Needed: 200,000 a year of the insulating body for the minus half of a latching solar connector, 15 A, used in sun and rain. Depths run back from its front rim, in mm.

- Mate's nose: 8.0 across with side flats 7.3 apart, 22.5 long; its first 4.5 is 9.2 across, with an O-ring that needs a 9.7 mouth.
- Mate's two arms: outer faces 7.9 off the axis, 1.2 thick at the root, 6.1 high, 10.5 long; hooks stand out 0.7 and catch at 8.0. They are pinched free by finger.
- Contact: 4.0 pin from 48.2 to 9.7, pushed in from behind; barbs spread to 7.9, their roots end at 28.7. A sprung collar, 8.6 free and 4 long, ends at 41.3 and holds them.
- Rear: 15 x 1.5 nut, seal plug 10.5 x 3.5, clamp ring with two lugs 2 wide.
- Latched pull 80 N; V-0; at most 22 wide.

Everything in front follows the mate. The bore is 8.1 mm across and 23 mm deep, with flats 7.4 mm apart, so the nose enters only where the hooks meet their passages. The mouth is 9.7 mm wide for 5 mm, and its rim is flared to lead the O-ring in.

Each passage ends at a side window whose catch edge lies 7.7 mm deep. That leaves the hook 0.3 mm of play to snap out. The window is open to the outside, so a finger can press the hook back.

Behind the bore's floor a 5.5 mm long guide centres the pin. The rear bore only narrows toward the front; the collar, pressed in later, provides the ledge for the barbs.

I mould it in a black, UV-stabilised grade of V-0 polycarbonate, which is tough enough for the latch edges and lasts in the sun. The mould parts along the axis, with a core from each end; the windows open along the pull. Pockets thin the cheeks of the 18.8 mm wide body.

The model, in CadQuery:

```python
"""Pin housing. y = 0 is where the threaded spigot meets the body; the front rim is at y = 40.5, and depths run from there toward -Y."""

from math import atan2, cos, radians, sin, tan
import cadquery as cq

DRAFT = 0.5
SLOPE = tan(radians(DRAFT))
PLAY = 0.1
BODY_D, BODY_FLATS, SLEEVE_D = 18.8, 10, 12
COLLAR_L, WAIST, RIDGE, GRIP_L = 1, (6.4, 7.5), (7.4, 10.3), 12  # thumb grip, as (radius, y)
POCKET_X, POCKET_W, POCKET_WEB = 6.3, 1.8, 1.2
GRIP_POCKET, SLEEVE_POCKET = (4, 11), (13.5, 24.5)
THREAD_D = 15
SPIGOT_L = 11.5
SEAT_D, SEAT_L = 10, 3  # mouth that the cable seal plugs
BARB_ROOM_D, BARB_NECK_D, GUIDE_PLAY = 7.9, 6.5, 0.06
NOSE_D = 8
KEY_FLAT_X = 3.65  # a flat toward each arm: the nose enters only where the hooks meet their passages
ARM_X = 7.9
ARM_ROOT = 1.2
HOOK_Y = 8
PIN_HOUSING_L, MOUTH_D, MOUTH_L, BORE_D, BORE_L = 40.5, 9.7, 5, 8.1, 23
GUIDE_L, MOUTH_FLARE, FLARE_L = 5.5, 0.4, 1  # the flare leads the O-ring in
WINDOW_X, WINDOW_L, PASSAGE_X, PASSAGE_H = 5.7, 6.2, 5.8, 6.4
PASSAGE_FLARE, PASSAGE_FLARE_L = 0.55, 1.4  # leads the hooks in
CATCH_Y = PIN_HOUSING_L - HOOK_Y + 3 * PLAY
LUG_W = 2
LUG_L = 0.8
PIN_D = 4
BARB_Y = 7
BARB_L = 10
BARB_ROOT = 2.5
RETAINER_D = 8.5
RETAINER_L = 4
RETAINER_FIT = 0.08
STOP_Y = BARB_Y + BARB_L + BARB_ROOT + 2 * PLAY  # the step of the bore that the barbs' roots meet
PIN_Y = PIN_HOUSING_L - BORE_L - GUIDE_L - STOP_Y


def across(y):
    """The plane square to the axis at y, with X and Z as its own x and y; it faces -Y."""
    return cq.Workplane("XZ", origin=(0, y, 0))


def turned(points):
    """A solid of revolution about Y through points (radius, y)."""
    return cq.Workplane("XY").polyline(points).close().revolve(360, (0, 0, 0), (0, 1, 0))


def bar(width, height, y0, y1, taper=0.0):
    """A bar from y0 to y1 that narrows by the taper on its way."""
    less = 2 * abs(y1 - y0) * tan(radians(taper))
    return (
        across(y0)
        .rect(width, height)
        .workplane(offset=y0 - y1)
        .rect(width - less, height - less)
        .loft(ruled=True)
    )


def pv_body(length, pockets):
    """The outside: spigot, collar, thumb grip and cored cheeks."""
    r = BODY_D / 2
    sleeve = across(COLLAR_L / 2).circle(SLEEVE_D / 2).extrude(COLLAR_L / 2 - length)
    body = (
        across(COLLAR_L / 2)
        .rect(2 * BODY_D, BODY_FLATS)
        .extrude(COLLAR_L / 2 - length)
        .union(sleeve)
        .edges("|Y")
        .filter(lambda e: abs(e.Center().x) < SLEEVE_D / 2)
        .fillet(3)
    )

    # the arc of the grip leaves the waist parallel to the axis
    dx, dy = r + PLAY - WAIST[0], WAIST[1] - COLLAR_L
    arc_r, half = (dx**2 + dy**2) / (2 * dx), atan2(dx, dy)
    arc_middle = (WAIST[0] + arc_r * (1 - cos(half)), WAIST[1] - arc_r * sin(half))
    grip = (
        cq.Workplane("XY")
        .polyline([WAIST, RIDGE, (SLEEVE_D / 2 - 0.4, GRIP_L), (0, GRIP_L), (0, -SPIGOT_L), (THREAD_D / 2 - 0.8, -SPIGOT_L),
                   (THREAD_D / 2, 0.8 - SPIGOT_L), (THREAD_D / 2, -2 * PLAY), (r + PLAY, 0), (r + PLAY, COLLAR_L)])
        .threePointArc(arc_middle, WAIST)
        .close()
        .revolve(360, (0, 0, 0), (0, 1, 0))
    )
    body = body.union(grip).intersect(across(0).circle(r).extrude(1.5 * length, both=True))

    for y0, y1 in pockets:
        cores = (
            cq.Workplane("XY", origin=(0, 0, POCKET_WEB / 2))
            .pushPoints([(-POCKET_X, (y0 + y1) / 2), (POCKET_X, (y0 + y1) / 2)])
            .rect(POCKET_W, y1 - y0)
            .extrude(r, taper=-DRAFT)
        )
        body = body.cut(cores).cut(cores.mirror("XY"))

    # notches for the claw ring's lugs
    notch = (
        cq.Workplane("XY")
        .center(0, -SPIGOT_L)
        .rect(LUG_W + 2 * PLAY, 2 * (LUG_L + PLAY))
        .extrude(r, taper=-DRAFT)
    )
    return body.cut(notch).cut(notch.mirror("XY"))


def rear_bore(contact_y):
    """(radius, y) from the rear: seats of seal and retaining collar, then the room of the barbs"""
    seat_y, fit_r = contact_y + BARB_Y - PLAY, (RETAINER_D - RETAINER_FIT) / 2
    return [(0, -SPIGOT_L), (SEAT_D / 2 + 0.3, -SPIGOT_L), (SEAT_D / 2, 0.6 - SPIGOT_L), (SEAT_D / 2, SEAT_L - SPIGOT_L),
            (fit_r + 0.2, SEAT_L - SPIGOT_L), (fit_r, seat_y - RETAINER_L), (fit_r, seat_y),
            (BARB_ROOM_D / 2, seat_y), (BARB_NECK_D / 2, contact_y + STOP_Y)]


def pin_housing_mouth():
    """The room for the mate's nose and latch arms"""
    face, floor, passage_w = PIN_HOUSING_L, PIN_HOUSING_L - BORE_L, ARM_X - PASSAGE_X
    passage = bar(passage_w, PASSAGE_H, CATCH_Y - PLAY, face, -DRAFT)
    mouth = (
        turned([(0, floor), (BORE_D / 2, floor), (BORE_D / 2 + BORE_L * SLOPE, face), (0, face)])
        .intersect(bar(2 * KEY_FLAT_X + BORE_D - NOSE_D, 2 * BORE_D, floor, face, -DRAFT / 2))  # key flats
        .union(turned([(0, face - MOUTH_L), (MOUTH_D / 2, face - MOUTH_L), (MOUTH_D / 2, face - FLARE_L),
                       (MOUTH_D / 2 + MOUTH_FLARE, face), (0, face)]))
    )
    for side in (-1, 1):
        mouth = mouth.union(passage.translate((side * (PASSAGE_X + passage_w / 2), 0, 0)))
    for side in (-1, 1):
        flare = (
            across(face - PASSAGE_FLARE_L)
            .moveTo(side * (ARM_X - ARM_ROOT / 2), 0)
            .rect(ARM_ROOT, PASSAGE_H)
            .workplane(offset=-PASSAGE_FLARE_L)
            .moveTo(side * (ARM_X + (PASSAGE_FLARE - ARM_ROOT) / 2), 0)
            .rect(ARM_ROOT + PASSAGE_FLARE, PASSAGE_H + PASSAGE_FLARE / 10)
            .loft()
        )
        mouth = mouth.union(flare)
    return mouth


def pin_bore():
    """The rear bore and the guide of the pin"""
    floor, guide_r = PIN_HOUSING_L - BORE_L, PIN_D / 2 + GUIDE_PLAY
    return turned([*rear_bore(PIN_Y), (guide_r + GUIDE_L * SLOPE / 2, floor - GUIDE_L), (guide_r, floor), (0, floor)])


# latch windows
windows = (
    cq.Workplane("XY")
    .pushPoints([(side * (WINDOW_X + BODY_D / 4), CATCH_Y - WINDOW_L / 2) for side in (-1, 1)])
    .rect(BODY_D / 2, WINDOW_L)
    .extrude(BODY_D / 2, taper=-DRAFT)
)

result = (
    pv_body(PIN_HOUSING_L, [GRIP_POCKET, SLEEVE_POCKET])
    .cut(pin_housing_mouth())
    .cut(pin_bore())
    .cut(windows)
    .cut(windows.mirror("XY"))
)
```
